- Closes the well of a free-running roller from inside a floor cleaner, and keeps the roller's pin down in its seats.
- Datum: the well's top face, above the roller's middle. The roller's axis lies 3.5 mm below it, along X.
- Roller: 16 mm in diameter, 7.2 mm wide.
- Well at its top: 13.1 mm along X, 21.6 mm along Y.
- Pin: 2 mm in diameter, 18 mm long, in two seats open at the top. Each seat is 2.2 mm wide at the pin and runs from the well to X 9.3, within a block 21.2 x 4.6 mm overall.
- Two 5.5 mm bosses for 2.6 mm screws stand at Y ±14.8, level with the face.
- The floor pushes the roller up with 25 N when someone leans on the cleaner.
- Lint must stay out of the drive. Moulds open straight.
- 400,000 a year.

The roller stands 8 - 3.5 = 4.5 mm above the well's face, so a flat lid would rub. The cover is therefore a 1.6 mm flange with an arch over the roller, 1.4 mm clear of it. ABS, moulded, is stiff enough and draws straight off its core.

The push must reach the pin, not the roller. Two tongues, 2 mm wide and 2.5 mm long, enter the seats and end level with the top of the pin. Each takes 12.5 N on a section of about 1.8 x 2.1 mm at its foot, or 3.3 MPa. They slope 2° for the mould, which also helps them find the seats.

The flange spreads over the well's edge and the seat blocks, so lint has no open way in. Its ends narrow to rounded ears with 3.1 mm holes over the two bosses. Each screw then holds half the push, 12.5 N.

The part in FreeCAD (millimetres):

```python
"""Roller cover. Closes a roller's well from within; its two tongues enter the pin's seats and take the roller's load.

Z runs up from the floor, so the well's top face lies at Z 11.5."""

import FreeCAD as App
import Part
from FreeCAD import Vector
from math import radians, sqrt, tan

PAD_BACKING = 0.6
PAD_HOOKS = 1.0
PAD_SINK = 0.4
CLOTH_T, CLOTH_SQUEEZE = 2, 0.2  # the dusting cloth under the cleaner: its free thickness beyond the tips of the hooks that hold it, and how far it is squeezed
RIDE = (CLOTH_T - CLOTH_SQUEEZE) + (PAD_BACKING + PAD_HOOKS - PAD_SINK)  # floor to the base's underside
WALL = 1.6
CLEAR_D = 3.1
ROLLER_D = 16
ROLLER_Z = ROLLER_D / 2
ROLLER_WELL_W, ROLLER_WELL_L, ROLLER_WELL_DRAFT = 13.5, 22, 1.5
ROLLER_PIN_L, PIN_SEAT_L, PIN_SEAT_W = 18, 21.2, 4.6  # the pin, and the outside of its two seats
COVER_Z, COVER_ARCH_Z, COVER_SCREW_Y, COVER_EAR_D = RIDE + 8.5, ROLLER_D + 1.4, 14.8, 6.4
SHAFT_D = 2


def lean(height, draft):
    return height * tan(radians(draft))


def block(x, y, width, length, z0, z1, draft):
    """A block about x, y that has its sizes at z0 and narrows toward z1."""
    wires = []
    for z, inset in ((z0, 0), (z1, lean(abs(z1 - z0), draft))):
        a, b = width / 2 - inset, length / 2 - inset
        wires.append(Part.makePolygon([
            Vector(x - a, y - b, z),
            Vector(x + a, y - b, z),
            Vector(x + a, y + b, z),
            Vector(x - a, y + b, z),
            Vector(x - a, y - b, z),
        ]))
    return Part.makeLoft(wires, True, True)


def rounded_plate(width, length, r):
    plate = Part.makeBox(width, length, WALL, Vector(-width / 2, -length / 2, COVER_Z))
    return plate.makeFillet(r, [e for e in plate.Edges if e.BoundBox.ZLength > WALL / 2])


def slot_plate(y, d):
    r = d / 2
    a, b = Vector(r, -y, COVER_Z), Vector(r, y, COVER_Z)
    c, e = Vector(-r, y, COVER_Z), Vector(-r, -y, COVER_Z)
    outline = Part.Wire([
        Part.LineSegment(a, b).toShape(),
        Part.Arc(b, Vector(0, y + r, COVER_Z), c).toShape(),
        Part.LineSegment(c, e).toShape(),
        Part.Arc(e, Vector(0, -y - r, COVER_Z), a).toShape(),
    ])
    return Part.Face(outline).extrude(Vector(0, 0, WALL))


def roller_arch(grow):
    """The room over a roller, grown by so much."""
    shrunk = 2 * lean(COVER_Z - RIDE, ROLLER_WELL_DRAFT)
    half, rise = (ROLLER_WELL_L - shrunk) / 2, COVER_ARCH_Z - COVER_Z
    radius = (half**2 + rise**2) / (2 * rise)

    # the round, seen along X
    foot_y = sqrt((radius + grow)**2 - (radius - rise)**2)
    start = Vector(-ROLLER_WELL_W, -foot_y, COVER_Z)
    crown = Vector(-ROLLER_WELL_W, 0, COVER_ARCH_Z + grow)
    end = Vector(-ROLLER_WELL_W, foot_y, COVER_Z)
    section = Part.Wire([Part.Arc(start, crown, end).toShape(), Part.LineSegment(end, start).toShape()])
    arch = Part.Face(section).extrude(Vector(2 * ROLLER_WELL_W, 0, 0))

    # the drafted sides, seen along Y
    top = COVER_ARCH_Z + 2 * WALL
    low = (ROLLER_WELL_W - shrunk) / 2 + grow
    high = low - lean(top - COVER_Z, 1)
    y = -1.5 * radius
    sides = Part.makePolygon([
        Vector(-low, y, COVER_Z),
        Vector(low, y, COVER_Z),
        Vector(high, y, top),
        Vector(-high, y, top),
        Vector(-low, y, COVER_Z),
    ])
    return arch.common(Part.Face(sides).extrude(Vector(0, 3 * radius, 0)))


cover = rounded_plate(ROLLER_WELL_W + 2 * WALL, ROLLER_WELL_L + 2 * WALL + 1.5, 1)
cover = cover.multiFuse([
    rounded_plate(PIN_SEAT_L, PIN_SEAT_W, 0.8),
    slot_plate(COVER_SCREW_Y, COVER_EAR_D),
]).removeSplitter()
cover = cover.fuse(roller_arch(WALL)).removeSplitter()
cover = cover.cut(roller_arch(0))
inner, outer, foot = ROLLER_WELL_W / 2, ROLLER_PIN_L / 2, ROLLER_Z + SHAFT_D / 2
for side in (1, -1):
    cover = cover.fuse(block(side * (inner + outer) / 2, 0, outer - inner, SHAFT_D, COVER_Z, foot, draft=2))
    cover = cover.cut(Part.makeCylinder(CLEAR_D / 2, WALL, Vector(0, side * COVER_SCREW_Y, COVER_Z)))

result = cover.removeSplitter()
Part.show(result)
```
